Inside each end of an inflated knee bellows sits a plate that squeezes the cloth sleeve's closed end against a metal plate outside. One design should serve both ends, which makes 300 a year.

Take x from the metal plate's knee-side edge and y from its middle. M3 screws come through metal and cloth at x = 21 and 69, y = ±17.5. An 11.9 mm air fitting passes at x = 30, y = 0; its 22 mm flange lies on your plate's inner side. The sleeve's end leaves room from x = 3 to 88 and 46 mm across. Two binding tapes, 0.3 mm thick, run along x on the cloth, from y = ±13 out to its edges.

A thin film bladder presses on the inner side with up to 150 kPa and rubs there as the knee bends. Its seam stands out 4 mm as a thin fin along x, at y = 12.5 at one end of the bellows and -12.5 at the other.

One side faces a delicate film and the other must grip cloth, so the two sides differ. I print it in PA12, 75 × 45 × 6 mm, with 8 mm corners.

Toward the bladder it is a closed 1 mm skin with a 2 mm radius round its edge, so that this edge doesn't cut the film. The screw holes stop short of this skin. Each takes a brass insert in a 4 mm bore from the cloth's side, because threads cut in nylon would not last.

The cloth's side is open between 1 mm ribs, which saves mass and lets the powder out. A 2.2 mm land runs unbroken round the edge and presses on the sleeve. Two steps, 0.3 mm deep, take the binding tapes, so the land bears evenly.

The bladder's fin drops into a groove 1.2 mm wide and 4.3 deep. There is one at y = 12.5 and one at -12.5, so the same plate fits both ends. The film presses and rubs on the edges of both grooves, and sharp ones could cut it. So they have a 0.5 mm radius, also up the plate's ends, where the grooves run out. Only the end of each groove's floor stays square, 0.3 mm beyond the fin's reach.

CAD program (FreeCAD, mm):

```python
"""Clamp plate. Closed and rounded toward the bladder; on the other side an unbroken land presses the sleeve's end on the pressure plate."""

import FreeCAD as App
import Part
from FreeCAD import Vector

PLATE_L = 96
CLAMP_X, CLAMP_L, CLAMP_W, CLAMP_R, CLAMP_T = 45, 75, 45, 8, 6
CLAMP_SKIN, CLAMP_LAND, CLAMP_RIB, CLAMP_EDGE_R, CLAMP_BOSS_D = 1, 2.2, 1, 2, 8
CLAMP_PITCH = (48, 35)
CLAMP_SCREWS = [(CLAMP_X + i * CLAMP_PITCH[0] / 2, j * CLAMP_PITCH[1] / 2) for i in (-1, 1) for j in (-1, 1)]
PORT_X = 30
M3_CLEAR = 3.4
CLOTH = 0.3
BINDING_W = 20
FAN_Y = 23
FIN_Y = -12.5
FIN_GROOVE = (1.2, 4.3)
GROOVE_EDGE_R = 0.5  # the film rubs on these edges
PORT_HOLE = 12


def box(length, width, height, y, z):
    """A box centred on x = CLAMP_X and on y, standing on z."""
    return Part.makeBox(length, width, height, Vector(CLAMP_X - length / 2, y - width / 2, z))


def rounded_box(length, width, radius, height, z):
    """A box with rounded upright edges, centred on the clamp and standing on z."""
    block = box(length, width, height, 0, z)
    return block.makeFillet(radius, [e for e in block.Edges if e.BoundBox.ZLength > height / 2])


# the fin's grooves are cut right through a first layer and their edges rounded; the second layer is their floor
plate = rounded_box(CLAMP_L, CLAMP_W, CLAMP_R, FIN_GROOVE[1], 0)
plate = plate.makeFillet(CLAMP_EDGE_R, [e for e in plate.Edges if e.CenterOfMass.z < 0.001])
plate = plate.cut([box(PLATE_L, FIN_GROOVE[0], 2 * CLAMP_T, side * FIN_Y, -CLAMP_T) for side in (1, -1)])
groove_edges = [
    e for e in plate.Edges
    if abs(abs(abs(e.CenterOfMass.y) - abs(FIN_Y)) - FIN_GROOVE[0] / 2) < 0.001
    and e.CenterOfMass.z < FIN_GROOVE[1] - 0.001
]
plate = plate.makeFillet(GROOVE_EDGE_R, groove_edges)  # all but the four edges at the floor
floor = rounded_box(CLAMP_L, CLAMP_W, CLAMP_R, CLAMP_T - FIN_GROOVE[1], FIN_GROOVE[1])
plate = plate.fuse(floor).removeSplitter()

pocket = rounded_box(CLAMP_L - 2 * CLAMP_LAND, CLAMP_W - 2 * CLAMP_LAND, CLAMP_R - CLAMP_LAND, CLAMP_T, CLAMP_SKIN)
ribs = [box(CLAMP_L, CLAMP_RIB, CLAMP_T, 0, CLAMP_SKIN)]
ribs += [box(CLAMP_L, FIN_GROOVE[0] + 2 * CLAMP_RIB, CLAMP_T, side * FIN_Y, CLAMP_SKIN) for side in (1, -1)]
ribs += [Part.makeCylinder(CLAMP_BOSS_D / 2, CLAMP_T, Vector(x, y, CLAMP_SKIN)) for x, y in CLAMP_SCREWS]
ribs.append(Part.makeCylinder(PORT_HOLE / 2 + CLAMP_RIB, CLAMP_T, Vector(PORT_X, 0, CLAMP_SKIN)))
plate = plate.cut(pocket.cut(ribs))

# the sleeve's tapes lie in two shallow steps
plate = plate.cut([box(PLATE_L, BINDING_W, 2 * CLOTH, side * FAN_Y, CLAMP_T - CLOTH) for side in (1, -1)])

for x, y in CLAMP_SCREWS:
    plate = plate.cut(Part.makeCylinder(M3_CLEAR / 2, CLAMP_T, Vector(x, y, CLAMP_SKIN)))
    plate = plate.cut(Part.makeCylinder(2, CLAMP_T, Vector(x, y, CLAMP_T - CLOTH - 4)))
plate = plate.cut(Part.makeCylinder(PORT_HOLE / 2, 3 * CLAMP_T, Vector(PORT_X, 0, -CLAMP_T)))

result = plate.removeSplitter()
Part.show(result)
```
